- Slides in a rotor slot and seals against a cam track, to turn a hydraulic motor.
- Slot: 9 mm wide, open at a radius of 51.4 mm, ending in a 10 mm round hole centred at 33 mm radius.
- Track: radius 51.5 mm at the lands and 61 mm at the lobes, so the vane moves 9.5 mm, twice each turn.
- End plates: 56 mm apart. Running clearance 0.04 mm on every side, except under the heel: out to 43.4 mm radius, a washer that turns with the rotor stands 0.04 mm above the lower plate, and the vane rests on it. Between washer and upper plate the vane has 0.04 mm in all.
- Two coil springs push it out: 5.5 mm outside diameter, 15 mm long when solid, 28 mm apart. They stand on the floor of the round hole, at 28.8 mm radius.
- Up to 250 bar on either flank; the motor runs both ways.
- Oil from cold and thick to hot.
- 3,000 a year.

With the vane right out, 250 bar on 9.5 × 56 mm pushes with 13.3 kN. At the slot's mouth this bends the 8.92 mm section, less its holes, at 89 MPa. Strength is easy; wear on lips and flanks decides the material. O1 tool steel is milled, hardened to 58 HRC and ground.

A length of 21 mm keeps 11.5 mm in the slot at full reach, yet the rounded heel clears the slot's end when pushed in. The springs need depth, so each has a 6 mm pocket, 17.5 mm deep. That leaves 19 mm of spring length at the lands, 4 mm before solid.

The nose has a groove between two narrow lips, and three 3 mm vents join it to the heel. Oil then presses on both ends alike, and the springs only have to make the vane follow the track. The vane is the same on both flanks, as the motor reverses.

CAD program (FreeCAD, mm):

```python
"""Vane. X runs outward from its heel, not from the rotor's axis; Z runs along that axis, from the vane's middle."""

import FreeCAD as App
import Part
from FreeCAD import Vector

STATOR_H = 56
VANE_T = 9
VANE_L = 21
LIP_R = 1
HEEL_R = 1.5
VANE_GROOVE, VANE_GROOVE_DEPTH, VENT_D = 5.556, 2, 3  # between the two lips, and from there to the heel
RUN = 0.04
SPRINGS_APART = 28
POCKET_D, VANE_POCKET = 6, 17.5


def upright_edges(shape, x):
    """The edges along Z at x, halfway up the vane."""
    return [e for e in shape.Edges if abs(e.CenterOfMass.x - x) < 1e-5 and abs(e.CenterOfMass.z) < 1e-5]


VANE_W, VANE_H = VANE_T - 2 * RUN, STATOR_H - 2 * RUN

# its lips lie at its flanks and the vents join nose and heel, so the oil bears equally on both
vane = Part.makeBox(VANE_L, VANE_W, VANE_H, Vector(0, -VANE_W / 2, -VANE_H / 2))
vane = vane.makeFillet(HEEL_R, upright_edges(vane, 0))
vane = vane.makeFillet(LIP_R, upright_edges(vane, VANE_L))

for z in (-SPRINGS_APART / 2, SPRINGS_APART / 2):
    vane = vane.cut(Part.makeCylinder(POCKET_D / 2, VANE_POCKET, Vector(0, 0, z), Vector(1, 0, 0)))
for z in (-SPRINGS_APART / 2, 0, SPRINGS_APART / 2):
    vane = vane.cut(Part.makeCylinder(VENT_D / 2, VANE_L, Vector(0, 0, z), Vector(1, 0, 0)))

groove = Part.makeBox(2 * VANE_GROOVE_DEPTH, VANE_GROOVE, VANE_H,
                      Vector(VANE_L - VANE_GROOVE_DEPTH, -VANE_GROOVE / 2, -VANE_H / 2))
vane = vane.cut(groove)

result = vane
Part.show(result)
```
